Six track wheels of a rescue robot are each built from a nylon cage between two aluminium discs, and four of these pieces per wheel, on a 162 mm circle, keep the discs' inner faces 68 mm apart so that the screws don't squeeze the nylon. Each stands in a 10.3 mm hole through the cage, has an M5 screw running through it that pulls with up to 5 kN, and passes its share of a peak drive torque of 80 N m from the discs to the cage. The wheels run in water and grit; 24 pieces cover a year.

Clamping is the main load, and drawn 6061 tube of 10 × 2 mm already has the right section. It only needs facing to 68 mm. The 10 mm outside fits the cage's hole with 0.3 mm play, and the 6 mm bore clears the M5 screw.

The ends are deburred by just 0.2 mm, because a normal chamfer would eat the narrow face. What remains, from 6.4 to 9.6 mm across, is 40 mm², so 5 kN presses it with 124 MPa. That is about half the yield of 6061-T6.

The drive adds 80 / (4 × 0.081) = 247 N of side load per piece, which bears on the nylon over the tube's 10 mm and not over a screw's thread. Aluminium against aluminium discs also avoids a corrosion couple at these faces.

CAD program (build123d, mm):

```python
"""Wheel tie."""

from functools import cache
from build123d import *

LEAD_IN = 0.5  # chamfer on turned edges
DRUM_W = 80
TIE_D, TIE_BORE, TIE_EDGE = 10, 6, 0.2  # drawn tube, only deburred so that its ends keep their faces
DISC_T = 6


def revolved(*section):
    """Adds the body of revolution of a half section (radius, z)."""
    with BuildSketch(Plane.XZ) as half:
        Polygon(*section, align=None)
    revolve(half.sketch, axis=Axis.Z)


def turned(start, outside, inside=None, lead_in=LEAD_IN):
    """Adds a stepped body from z = start; a step is (diameter, the z where it ends). Outer corners get their lead-in."""
    def stairs(steps):
        return [Vector(d / 2, z) for (d, end), begin in zip(steps, [start] + [z for _, z in steps]) for z in (begin, end)]

    corners, section = stairs(outside) + stairs(inside or [(0, outside[-1][1])])[::-1], []
    for before, here, after in zip(corners[-1:] + corners, corners, corners[1:] + corners[:1]):
        into, out = here - before, after - here
        if here.X and into.cross(out).Z > 0:
            size = min(lead_in, into.length / 3, out.length / 3)
            section += [here - into.normalized() * size, here + out.normalized() * size]
        else:
            section.append(here)
    revolved(*[(p.X, p.Y) for p in section])


@cache
def make_wheel_tie():
    """Between a wheel's two discs: the screws tighten on it, and it drives the cage.."""
    return tube(TIE_D, TIE_BORE, DRUM_W - 2 * DISC_T, TIE_EDGE)


def tube(outside, bore, length, lead_in=LEAD_IN):
    with BuildPart() as piece:
        turned(0, [(outside, length)], [(bore, length)], lead_in)
    return piece.part


result = make_wheel_tie()
```
